Inside a motorized conveyor roller, the motor cable leaves through a hollow shaft that stands still. Please design the piece that closes the shaft's inner end against dust and keeps a pull on the cable away from the soldered joints.

Take the shaft's inner end face as zero, with the motor on the positive side. From that face the shaft has a round seat 8.5 mm across and 6 mm deep; outside it is 11.95 mm across. The cable is round, 5.8 mm. It has to slide through until its length is set, and must then stay put. Pulls come from outside, when a fitter handles the roller. Spare cable loops in the 25 mm between the shaft and the motor's bracket.

Surroundings are 0 to 40 °C, a little warmer inside. 100,000 are needed a year.

The cable must first slide and later be gripped, which asks for a wall that gives. The sleeve is therefore moulded in TPE, a rubber-like plastic.

Its nose goes 5 mm into the 6 mm seat, so it never touches the bottom. It is 8.8 mm across, squeezed by 0.3 mm to seal, and starts at 8.4 mm so that it enters by hand.

A flange 11.95 mm across and 1.5 mm thick lies on the shaft's end face, on the motor side. A pull from outside presses it against the shaft, so the nose's friction does not have to hold the cable.

Behind the flange a tail runs on for 4.5 mm with a wall of about 1.1 mm. Its bore narrows to 6.1 mm, which still lets the 5.8 mm cable through. Once the length is right, a cable tie round the tail closes it on the jacket. Bore and tail taper slightly to leave the mould.

CAD program (build123d, mm):

```python
"""Cable sleeve."""

from math import radians, tan
from build123d import *

CABLE_D = 5.8
SLIP = 0.05
DRAFT = 1
SLOPE = tan(radians(DRAFT))
DRIVE_HEX = 12
TAIL_D = DRIVE_HEX - SLIP
SLEEVE_SEAT = 8.5
SLEEVE_BORE, SLEEVE_NOSE, SLEEVE_SQUEEZE, SLEEVE_FLANGE, SLEEVE_TAIL = CABLE_D + 0.5, 5, 0.3, 1.5, 6


def half_section(*points):
    """A profile of (radius, z) points, to revolve."""
    with BuildSketch(Plane.XZ) as profile:
        with BuildLine():
            Polyline(*points, close=True)
        make_face()
    return profile.sketch


# The cable slides through until a tie closes the tail on it; a pull then lands on the flange
bore, seat, flange = SLEEVE_BORE / 2, SLEEVE_SEAT / 2, TAIL_D / 2
with BuildPart() as sleeve:
    revolve(half_section(
        (bore + SLEEVE_NOSE * SLOPE, -SLEEVE_NOSE), (seat - SLIP, -SLEEVE_NOSE), (seat + SLEEVE_SQUEEZE / 2, -SLEEVE_NOSE / 2),
        (seat + SLEEVE_SQUEEZE / 2, 0), (flange, 0), (flange, SLEEVE_FLANGE), (seat, SLEEVE_FLANGE),
        (seat - SLEEVE_TAIL * SLOPE, SLEEVE_TAIL), (bore - SLEEVE_TAIL * SLOPE, SLEEVE_TAIL)), Axis.Z)

result = sleeve.part
```
